A two-slot accelerator card is held to the computer's rear wall by this part, and about 9 l/s of hot air leaves through it.

- PCI Express CEM, two slots: 0.86 mm thick, 120.02 tall below the flange, 38.74 wide, flange 11.43, tongues 10.19 wide, case-screw slots 4.42. Case openings 89.9 x 12.06, at 20.32 pitch.

From the finger tips (y), the board's back (z) and the board's bracket edge (x), in mm:
- Inner face at x -1.04.
- Socket shells stand on z 1.57: three 17.3 x 6 at y 24, 44.5, 65; one 15.2 x 5.8 at y 85.5.
- M2.5 threads in the card's cover at (y,z) 17.8,11.2; 17.8,30; 91.5,30. The cover's roof is at z 36.2.
- M2 screw through the board's back at x 7.5, y 98.6.
- Air arrives over z 11 to 32.

Yearly need: 30,000.

The standard fixes the thickness and outer form, so this is a pressing: DC01 steel from a progressive die, nickel plated after forming.

The free choice is how to let the air out above the sockets. Three rows of 7.6 x 3 mm vents give 55 openings and 1,240 mm². The webs are 0.9 mm, just over the sheet thickness, so they can be pierced. Two vents give way to the upper screw. The case's bar between its openings hides about a third of the area, which raises the air speed to some 11 m/s.

Socket windows are 0.25 mm clear all round. A 5 mm wide tab folds inward to lie on the board's back and takes the M2 screw.

The long edge away from the board would be a bare strip beside the vents, so a 3.3 mm lip stiffens it; it passes 0.4 mm over the cover's roof. Reliefs at the ends of the tab and lip keep the bends from tearing.

The part in FreeCAD (millimetres):

```python
"""Bracket. Its x is the brief's z and its y the brief's y; its z counts from the inner face (the brief's x -1.04) and points out of the computer."""

import math

import FreeCAD as App
import Part
from FreeCAD import Vector

BOARD_T = 1.57
KEY_X = 57.15
PORTS_Y = (24, 44.5, 65, 85.5)
DP, HDMI = (17.3, 6), (15.2, 5.8)
TAB_SCREW = (7.5, 98.6)
FACE_Y, FACE_Z = (17.8, 91.5), (11.2, 30)  # the heads lie inside the case's two openings of 89.9 x 12.06, to PCI Express CEM
FACE_SCREWS = [(FACE_Y[0], FACE_Z[0]), (FACE_Y[0], FACE_Z[1]), (FACE_Y[1], FACE_Z[1])]
M2_CLEAR, M25_CLEAR = 2.4, 2.9
SHEET, BEND_R, BRACKET_X = 0.86, 0.5, KEY_X - 59.05 + 0.86
SLOT, SIDE_0 = 20.32, -1.27
SIDE_1, FLANGE_Y = SIDE_0 + 18.42 + SLOT, 104.86
TIP_Y, SHOULDER_Y, TONGUE_IN, TONGUE_W = FLANGE_Y - 120.02, FLANGE_Y - 112.75, 4.11, 10.19
FLANGE_X, FLANGE_L, CASE_SCREW_OUT, CASE_SLOT = (SIDE_0 - 3.17, SIDE_1 - 2.54), 11.43, 5.08, 4.42
LIP_Y, LIP_L, TAB_W, TAB_L = (4.8, 97.5), 3.3, 5, 11.8
VENT, VENT_WEB, VENT_FIRST, VENT_ROWS, VENT_COLUMNS = (7.6, 3), 0.9, (13.3, 22.75), 3, 19
VENTS = [(VENT_FIRST[0] + row * (VENT[0] + VENT_WEB), VENT_FIRST[1] + k * (VENT[1] + VENT_WEB)) for row in range(VENT_ROWS) for k in range(VENT_COLUMNS)][:-2]  # a screw takes the place of the last two


def rounded(corners, radius=0):
    """A flat face on XY through corners (x, y) or (x, y, their own radius)."""
    points = [Vector(c[0], c[1], 0) for c in corners]
    edges = []
    for i, (corner, p) in enumerate(zip(corners, points)):
        r = corner[2] if len(corner) > 2 else radius
        back = (points[i - 1] - p).normalize()
        ahead = (points[(i + 1) % len(points)] - p).normalize()
        half = back.getAngle(ahead) / 2
        start = p + back * (r / math.tan(half))
        end = p + ahead * (r / math.tan(half))
        if i:
            edges.append(Part.makeLine(last, start))
        else:
            first = start
        if r:
            mid = p + (back + ahead).normalize() * (r / math.sin(half) - r)
            edges.append(Part.Arc(start, mid, end).toShape())
        last = end
    edges.append(Part.makeLine(last, first))
    return Part.Face(Part.Wire(edges))


def rounded_rect(x, y, width, height, radius):
    """A rectangle centred on (x, y)."""
    w, h = width / 2, height / 2
    return rounded([(x - w, y - h), (x + w, y - h), (x + w, y + h), (x - w, y + h)], radius)


def slot(x, y, length, width):
    """A slot along x, centred on (x, y), with its length over the round ends."""
    r = width / 2
    a, b = x - length / 2 + r, x + length / 2 - r
    return Part.Face(Part.Wire([
        Part.makeLine(Vector(a, y - r, 0), Vector(b, y - r, 0)),
        Part.Arc(Vector(b, y - r, 0), Vector(b + r, y, 0), Vector(b, y + r, 0)).toShape(),
        Part.makeLine(Vector(b, y + r, 0), Vector(a, y + r, 0)),
        Part.Arc(Vector(a, y + r, 0), Vector(a - r, y, 0), Vector(a, y - r, 0)).toShape(),
    ]))


def bracket_face():
    """The bracket's flat face, up to where its three bends begin, with the sockets' windows and the screw holes."""
    lip, top, tab = SIDE_1 - SHEET - BEND_R, FLANGE_Y - BEND_R, (TAB_SCREW[1] - TAB_W / 2, TAB_SCREW[1] + TAB_W / 2)
    a, b, notch = SIDE_0 + TONGUE_IN, SIDE_0 + TONGUE_IN + SLOT, 3.2
    tongue = lambda x: [(x, SHOULDER_Y), (x, TIP_Y, 1.9), (x + TONGUE_W, TIP_Y, 1.9), (x + TONGUE_W, SHOULDER_Y)]
    corners = [(SIDE_0, SHOULDER_Y + TONGUE_IN), *tongue(a), (a + TONGUE_W + notch, SHOULDER_Y + notch), (b - notch, SHOULDER_Y + notch), *tongue(b), (SIDE_1, SHOULDER_Y + TONGUE_IN),
               (SIDE_1, LIP_Y[0] - 2.4), (lip - 1.5, LIP_Y[0] - 1.4), (lip - 1.5, LIP_Y[0]), (lip, LIP_Y[0], 0), (lip, LIP_Y[1], 0), (lip - 1.5, LIP_Y[1]), (lip - 1.5, LIP_Y[1] + 1.4), (SIDE_1, LIP_Y[1] + 1.4),
               (SIDE_1, FLANGE_Y - 3.94), (FLANGE_X[1], FLANGE_Y - 1.4), (FLANGE_X[1], top, 0), (FLANGE_X[0], top, 0), (FLANGE_X[0], tab[1] + 1.1),
               (BEND_R + 1, tab[1] + 1.1), (BEND_R + 1, tab[1]), (BEND_R, tab[1], 0), (BEND_R, tab[0], 0), (BEND_R + 1, tab[0]), (BEND_R + 1, tab[0] - 1.1), (SIDE_0, tab[0] - 1.1)]
    face = rounded(corners, 0.45).extrude(Vector(0, 0, SHEET))
    holes = []
    for y, size in zip(PORTS_Y, (DP, DP, DP, HDMI)):
        window = rounded_rect(BOARD_T + size[1] / 2, y, size[1] + 0.5, size[0] + 0.5, 0.6)
        holes.append(window.extrude(Vector(0, 0, SHEET)))
    holes += [Part.makeCylinder(M25_CLEAR / 2, SHEET, Vector(z, y, 0)) for y, z in FACE_SCREWS]
    return face.cut(holes)


def bracket_legs():
    """Flange, lip and board tab: where each bend begins (y outward, z toward the fold), its width, and the leg from the bend's end."""
    width, out = FLANGE_X[1] - FLANGE_X[0], CASE_SCREW_OUT - BEND_R
    through = Vector(0, 0, -SHEET)
    leg = lambda w, long, r: rounded([(0, 0), (w, 0), (w, long - BEND_R, r), (0, long - BEND_R, r)]).extrude(through)
    flange = leg(width, FLANGE_L, 1).cut([
        # seats for the case's two 6-32 screws
        slot(SIDE_0 - FLANGE_X[0] - 3, out, 6 + CASE_SLOT, CASE_SLOT).extrude(through),
        slot(SIDE_0 - FLANGE_X[0] + SLOT, out, 1.5 + CASE_SLOT, CASE_SLOT).extrude(through),
    ])
    tab = leg(TAB_W, TAB_L, 1.3).cut(
        Part.makeCylinder(M2_CLEAR / 2, SHEET, Vector(TAB_W / 2, TAB_SCREW[0] - BRACKET_X - BEND_R, -SHEET))
    )
    return [(App.Placement(Vector(FLANGE_X[0], FLANGE_Y - BEND_R, SHEET), App.Rotation()), width, flange),
            (App.Placement(Vector(SIDE_1 - SHEET - BEND_R, LIP_Y[0], 0), App.Rotation(Vector(1, 1, 0), 180)), LIP_Y[1] - LIP_Y[0], leg(LIP_Y[1] - LIP_Y[0], LIP_L, 0.5)),
            (App.Placement(Vector(BEND_R, TAB_SCREW[1] + TAB_W / 2, 0), App.Rotation(Vector(1, -1, 0), 180)), TAB_W, tab)]


bracket = bracket_face().cut([rounded_rect(x, y, *VENT, 0.5).extrude(Vector(0, 0, SHEET)) for x, y in VENTS])
for root, width, leg in bracket_legs():
    section = Part.Face(Part.makePolygon([
        Vector(0, 0, -SHEET), Vector(width, 0, -SHEET), Vector(width, 0, 0), Vector(0, 0, 0), Vector(0, 0, -SHEET),
    ]))
    bend = section.revolve(Vector(0, 0, BEND_R), Vector(1, 0, 0), 90)
    # the leg stands up from the bend's end
    leg.Placement = App.Placement(Vector(0, BEND_R, BEND_R), App.Rotation(Vector(1, 0, 0), 90))
    folded = bend.fuse(leg)
    folded.Placement = root
    bracket = bracket.fuse(folded)

result = bracket.removeSplitter()
Part.show(result)
```
